- Floor of a small sputtering chamber: air at about 7 Pa and a glow discharge above, atmosphere below.
- Datum (mm): chamber axis, underside at z 0; y to the rear.
- Glass tube, 120 inside and 128 outside, stands on a rubber gasket of L section: bore 120, outside 133, lip 2.5 when squeezed. The gasket seals at z 7, and this part centres it.
- Atmosphere presses 1.15 kN upward, carried by the glass.
- Underneath: sheet-metal deck, M4 at x ±45, y ±20, screws entering 6.7. Valve block, M4 at x ±13, y −47 and −25; it seals with a 15 × 1.5 O-ring round the pumping port at y −36. The passage must be at least 6 across.
- On top, at z 12: floor plate on four M3 screws, on a 70 circle at 45°. Stage insulator on M3 at x ±13.5, with a plug 11.8 across and 4 long on the axis.
- Make 200 a year.

Round sealing faces call for a lathe, so the base is turned from 6061 bar, then drilled, tapped and anodised black, except in its threads, through which the screws earth it. The gasket's seat is fine-turned to Ra 0.8.

Pressure doesn't set the thickness. A plain 7 mm disc on the glass's 124 mm mean circle would see 1.24 × 0.1013 × 62² / 7² = 10 MPa. The screws set it: every threaded hole is blind, so that none leaks. The M4 holes from below are 10.3 mm deep with the drill's point, and 12 mm leaves 1.7 mm above them.

Only the middle is that thick. The rim, 138 mm across, stays at 7 mm and covers the whole gasket. A step of 118 mm, 1.5 mm high, centres the gasket's lip. Above it the boss tapers to 115 mm, so it reaches into the glass without touching.

The port is a 10 mm hole. A socket 12 mm wide and 5 mm deep takes the insulator's plug and leaves 7 mm of metal below.

The model, in OpenSCAD:

```openscad
// Chamber base.

$fn = 96;
eps = 0.01;

DRILL_POINT = 0.3;  // length of the 118 degree point, in diameters
SIDES = [-1, 1];
PLATE_D = 138;
PLATE_T = 7;
// the spigot centres the gasket's lip; only the boss reaches into the glass
SPIGOT_D = 118;
SPIGOT_H = 1.5;
BOSS_D = 115;
BASE_T = 12;
BASE_SCREWS = [for (t = SIDES, s = SIDES) [s * 45, t * 20]];  // about the axis
// blind tapped holes: [d, pitch, depth, drilled]
BASE_TOP_TAP = [3, 0.5, 7, 8.5];
BASE_UNDER_TAP = [4, 0.7, 8, 9.3];
PORT_OFFSET = -36;
PORT_D = 10;
FLOOR_PCD = 70;
FLOOR_SCREWS = [for (a = [45:90:315]) FLOOR_PCD / 2 * [cos(a), sin(a)]];
SOCKET_D = 12;
SOCKET_DEPTH = 5;
STOOL_SCREWS = [for (s = SIDES) [s * 13.5, 0]];
MANIFOLD_SCREWS = [for (t = SIDES, s = SIDES) [s * 13, t * 11]];
UNDER_SCREWS = concat(BASE_SCREWS, [for (p = MANIFOLD_SCREWS) p + [0, PORT_OFFSET]]);

// A blind tapped hole with its drill's point, down from z = 0
module tapping(tap, point = DRILL_POINT) {
    major = tap[0] / 2;
    core = (tap[0] - tap[1]) / 2;
    depth = tap[2];
    drilled = tap[3];
    rotate_extrude()
        polygon([[0, eps], [major, eps], [major, -depth], [core, -depth],
                 [core, -drilled], [0, -drilled - 2 * point * core]]);
}

rim = PLATE_D / 2;
spigot = SPIGOT_D / 2;
boss = BOSS_D / 2;
step = PLATE_T + SPIGOT_H;

difference() {
    rotate_extrude($fn = 288)
        polygon([[0, 0], [rim - 0.5, 0], [rim, 0.5], [rim, PLATE_T - 0.5], [rim - 0.5, PLATE_T],
                 [spigot, PLATE_T], [spigot, step], [boss, step + spigot - boss],
                 [boss, BASE_T - 0.5], [boss - 0.5, BASE_T], [0, BASE_T]]);

    // Pumping port, stage socket and blind screw holes; those on top hold too little air to need vents at 7 Pa
    translate([0, PORT_OFFSET, -eps])
        cylinder(d = PORT_D, h = BASE_T + 2 * eps);
    translate([0, 0, BASE_T - SOCKET_DEPTH])
        cylinder(d = SOCKET_D, h = SOCKET_DEPTH + eps);
    for (p = concat(FLOOR_SCREWS, STOOL_SCREWS))
        translate([p[0], p[1], BASE_T])
            tapping(BASE_TOP_TAP);
    for (p = UNDER_SCREWS)
        translate([p[0], p[1], 0])
            rotate([180, 0, 0])
                tapping(BASE_UNDER_TAP);
}
```
